The two driven wheels of a small floor robot share one axle, which a bevel gear turns. Measure from the axle's middle, in mm.

It runs in two greased plastic walls, each from 8.7 to 10 on its side, with bores of 3.2. The walls are split at the axle's centre line, so the axle is laid in with its gear and wheels already on. The bevel gear sits on one side only, from 4.3 to 8.5, with a 2.98 bore. Its inner end must stay exactly at 4.3, or the teeth bind. The wheels have 1.98 bores, 4.6 long, centred at 12.5. Above the middle, the hub of the mating gear, 4.4 across, comes down to 2 mm from the axle's centre line.

When someone leans on the robot, one wheel takes up to 80 N. Torque peaks at 65 N mm, and the axle turns at 163 rpm. One per robot, 300,000 a year.

Three things are pressed on this axle, and each gets its own stop. The middle is 3 mm thick and runs in the walls. At 10.2 on each side it steps down to 2 mm for the wheels, so they stop 0.2 clear of the walls. Overall length is 29.6.

For the bevel gear I upset a collar, 4 mm across and 1.2 wide, that ends at 4.3. The gear is pushed on from its end until it meets the collar. The collar starts 3.1 from the middle, beyond the mating gear's hub, and the 3 mm part passes 0.5 below that hub.

Smooth seats wouldn't hold the torque. On them, a wheel's 0.02 press gives about 12 MPa. At a friction of 0.2 it holds 12 × 0.2 × π × 2 × 4.6 × 1 = 69 N mm when new, and creep takes half of that or more. That leaves 35 at best, against 65 when one wheel alone grips the floor. The gear's press fades in the same way. So all three seats have straight knurls, rolled on after heading: 3.08 across the crests from 4.5 to 8.3 for the gear, and 2.08 from 10.6 to 14.4 on each side for the wheels. Each has 24 ridges, 0.04 high. In a wheel they bear on 24 × 0.04 × 3.8 = 3.6 mm², about 1 mm from the centre, so 65 N mm presses the plastic with 18 MPa. The wheels' ABS yields at about 40. The gear's ridges sit further out and press less.

The weakest section is the step to 2 mm. There 80 N acts 2.3 mm out: 184 N mm, or 234 MPa. Drawn C10C wire takes that with little to spare, and plastic would not. The wheel's knurl starts 0.4 further out: 152 N mm, or 226 MPa even if its grooves leave a core of only 1.9.

Cold heading forms the collar and both ends from 3 mm wire. Turned from bar, the axle would have to start at 4 mm.

The model, in FreeCAD:

```python
"""Drive axle. It stands on z, with one end at z = 0 and its middle at z = 14.8; the bevel gear sits above the middle."""

import FreeCAD as App
import Part
from FreeCAD import Vector

SHAFT = 2
STEP_D = 3
TRACK = 25
WHEEL_BOSS_L = 4.6
PINION_TOE, PINION_END = 4.3, 8.5
COLLAR_D, COLLAR_L = 4, 1.2
KNURL_RIDGES, KNURL_H = 24, 0.04  # the fine grooves that rolling leaves between the ridges stay undrawn
AXLE_L = TRACK + WHEEL_BOSS_L


def turned(profile):
    """Revolves a profile of (radius, z) about the z axis."""
    points = [Vector(r, 0, z) for r, z in profile]
    face = Part.Face(Part.makePolygon(points + points[:1]))
    return face.revolve(Vector(0, 0, 0), Vector(0, 0, 1), 360)


def stepped(*steps):
    """The profile of a shaft with chamfered ends, from the diameter and the top of each of its steps."""
    corners = [(d / 2, z) for (d, top), bottom in zip(steps, [0] + [top for d, top in steps]) for z in (bottom, top)]
    (first, start), (last, end) = corners[0], corners[-1]
    return [(0, start), (first - 0.2, start), (first, start + 0.2), *corners[1:-1], (last, end - 0.2), (last - 0.2, end), (0, end)]


def knurl(d, z0, z1):
    """Straight ridges from z0 to z1, round a seat that is d across."""
    points = [
        Vector(d / 2 - KNURL_H, -2 * KNURL_H, z0),
        Vector(d / 2 + KNURL_H, 0, z0),
        Vector(d / 2 - KNURL_H, 2 * KNURL_H, z0),
    ]
    ridge = Part.Face(Part.makePolygon(points + points[:1])).extrude(Vector(0, 0, z1 - z0))
    return [ridge.rotated(Vector(0, 0, 0), Vector(0, 0, 1), i * 360 / KNURL_RIDGES) for i in range(KNURL_RIDGES)]


AXLE_PROFILE = stepped((SHAFT, WHEEL_BOSS_L), (STEP_D, AXLE_L / 2 + PINION_TOE - COLLAR_L), (COLLAR_D, AXLE_L / 2 + PINION_TOE), (STEP_D, TRACK), (SHAFT, AXLE_L))

axle = turned(AXLE_PROFILE)
# knurls that hold the gear and both wheels, clear of the shoulders and of the parts that run in the walls
ridges = knurl(STEP_D, AXLE_L / 2 + PINION_TOE + 0.2, AXLE_L / 2 + PINION_END - 0.2)
for z in (0, TRACK):
    ridges += knurl(SHAFT, z + 0.4, z + WHEEL_BOSS_L - 0.4)

result = axle.multiFuse(ridges)
Part.show(result)
```
